- Forms the front seat of a sealed indicator housing. Datum: centre of the back face.
- Housing: folded from 1.2 mm stainless sheet, 184 x 157 mm outside at its mouth; the ring is welded to it.
- Sponge gasket on the front face: 170 x 110 mm outside, 7 mm wide, squeezed by 30%. The seat must stay flat under it.
- The cover bears on the ring round four M4 press-in studs at (±74, ±73), which pull it down.
- A circuit board of 150 x 90 mm, carried by the cover, must pass through, as must a battery of 97 x 66 x 33 mm.
- The cover's skirt is 187.6 x 162.6 mm inside.
- IP65, hosed; 2,000 a year.

A folded edge of 1.2 mm sheet gives a gasket almost nothing to sit on, so the housing gets a separate flat frame.

Outside, it matches the housing at 184 x 157 mm, which also fits inside the cover's skirt. The opening is 156 x 96 mm: the board passes with 3 mm to spare on each side, and the whole 7 mm width of the gasket is supported. The studs lie outside the gasket, in the 30.5 mm bands above and below the opening. There their holes lead from the wet side straight into the housing, past the gasket, and a press fit alone isn't watertight. So each stud, once pressed in, is welded over its head at the back, before the ring is welded to the housing.

I choose 2.5 mm 304. Bending stiffness grows with the cube of thickness, so it is about nine times as stiff as the housing's own sheet between the studs. It is laser-cut in one piece, with 4 mm holes for the studs.

The part in CadQuery (millimetres):

```python
"""Housing ring. The origin is at the centre of its back face; the front, where the gasket sits, is at z = THICK."""

import cadquery as cq

THICK = 2.5
RECESS_X = 74
RECESS_Y = 73
HOUSING_W = 184
HOUSING_H = 157
MOUTH_W = 156
MOUTH_H = 96
MOUTH_R = 3


def corners(x, y):
    return [(-x, -y), (x, -y), (-x, y), (x, y)]


mouth = (
    cq.Workplane("XY")
    .rect(MOUTH_W, MOUTH_H)
    .extrude(THICK)
    .edges("|Z")
    .fillet(MOUTH_R)
)

seat = (
    cq.Workplane("XY")
    .rect(HOUSING_W, HOUSING_H)
    .extrude(THICK)
    .edges("|Z")
    .fillet(1)
    .cut(mouth)
)

holes = (
    cq.Workplane("XY")
    .pushPoints(corners(RECESS_X, RECESS_Y))
    .circle(4 / 2)
    .extrude(THICK)
)

result = seat.cut(holes)
```
